Gloved operators turn this part to work a valve in acid fumes, with 1.6 N m in normal use and up to 3 N m in haste. Its lower edge, 0.7 mm above a 47 mm collar, is the datum: a drive sleeve, 20.7 mm across, has two flats that narrow from 18 mm apart at 3 mm to 17.4 mm at its top at 26 mm; a clear cap stands on the sleeve, with a foot 1.7 mm thick, 20 mm across and 17.3 mm over its flats, that must be trapped, and a 15 mm dome that must show; and a red marker under the dome tops out at 34.8 mm when open and 29.7 mm when shut. An M3 x 10 set screw at 9 mm height enters a dimple in one of the sleeve's flats, and 5,000 are made a year.

PVDF suits the fumes, and the hollow shape suits an injection mould. The set screw's hole is drilled and tapped afterwards.

The height of 30.5 mm follows from the marker: seen from the side, it hides the red by 0.8 mm when shut and shows 4.3 mm when open. From above, the red shows through the clear cap in both positions, so the marker must be read from the side. The diameter of 36.5 mm puts 1.6 / 0.01825 = 88 N at the rim. The rim is smooth, so grip with wet gloves must be tested.

A 2.5 mm skirt surrounds a 25.5 mm hub, and four ribs join them. The hub's slot is 18.3 mm over its flats at the lower end and narrows with the draft toward the top. Its ceiling is at 28 mm, which traps the cap's foot with 0.3 mm of play, and a 15.3 mm hole lets the dome through.

A fifth, thicker rib runs from skirt to hub at the back and gives the set screw plastic along its length.

CAD program (FreeCAD, mm):

```python
"""Knob."""

import FreeCAD as App
import Part
from FreeCAD import Vector
from math import radians, tan

DRAFT = 0.7
EDGE = 0.8
PLAY = 0.3
SLEEVE_D = 21
SLEEVE_AF = 18
SET_D = 3
SET_H = 9
KNOB_D = 36.5
KNOB_H = 30.5
KNOB_ROUND = 1.5
KNOB_WALL, HUB_D, HUB_FROM, SET_RIB = 2.5, 25.5, 3, 5
CAP_D = 15
SLOPE = tan(radians(DRAFT))


def drafted(d, root, tip, rounded=0):
    """A pin that thins from root to tip by the draft."""
    height = abs(tip - root)
    way = Vector(0, 0, 1 if tip > root else -1)
    pin = Part.makeCone(d / 2, d / 2 - SLOPE * height, height, Vector(0, 0, root), way)
    if rounded:
        rim = [e for e in pin.Edges if abs(e.CenterOfMass.z - tip) < 1e-6]
        pin = pin.makeFillet(rounded, rim)
    return pin


def tapered(width, start, end, root, tip):
    """A bar along y from start to end, with draft on its sides from the height root to tip."""
    half, lean = width / 2, SLOPE * abs(tip - root)
    corners = [
        Vector(-half, start, root),
        Vector(half, start, root),
        Vector(half - lean, start, tip),
        Vector(lean - half, start, tip),
    ]
    section = Part.Face(Part.makePolygon(corners + corners[:1]))
    return section.extrude(Vector(0, end - start, 0))


def two_flats(d, across, root, tip):
    """A drafted pin with two flats that face along y."""
    flats = tapered(across, -d, d, root, tip).rotated(Vector(0, 0, 0), Vector(0, 0, 1), 90)
    return drafted(d, root, tip).common(flats)


drilled = True

ceiling, inside = KNOB_H - KNOB_WALL, KNOB_D - 2 * KNOB_WALL
knob = drafted(KNOB_D, 0, KNOB_H, KNOB_ROUND)
knob = knob.cut(drafted(inside, 0, ceiling, EDGE))

# hub and ribs
hub = drafted(HUB_D, ceiling, HUB_FROM)
rib_end = (KNOB_D - KNOB_WALL) / 2
rib = tapered(0.6 * KNOB_WALL, -rib_end, rib_end, ceiling, SET_H)
ribs = [rib.rotated(Vector(0, 0, 0), Vector(0, 0, 1), angle) for angle in (45, 135)]
screw_rib_y = (HUB_D + inside) / 4
screw_rib_length = (inside - HUB_D) / 2 + KNOB_WALL
screw_rib = tapered(
    SET_RIB + PLAY,
    screw_rib_y - screw_rib_length / 2,
    screw_rib_y + screw_rib_length / 2,
    ceiling,
    SET_H - SET_D,
)
knob = knob.multiFuse([hub, *ribs, screw_rib]).removeSplitter()

knob = knob.cut(two_flats(SLEEVE_D, SLEEVE_AF + PLAY, HUB_FROM, ceiling))
knob = knob.cut(Part.makeCylinder((CAP_D + PLAY) / 2, 2 * KNOB_H))
if drilled:
    knob = knob.cut(Part.makeCylinder(SET_D / 2, KNOB_D, Vector(0, 0, SET_H), Vector(0, 1, 0)))

result = knob.removeSplitter()
Part.show(result)
```
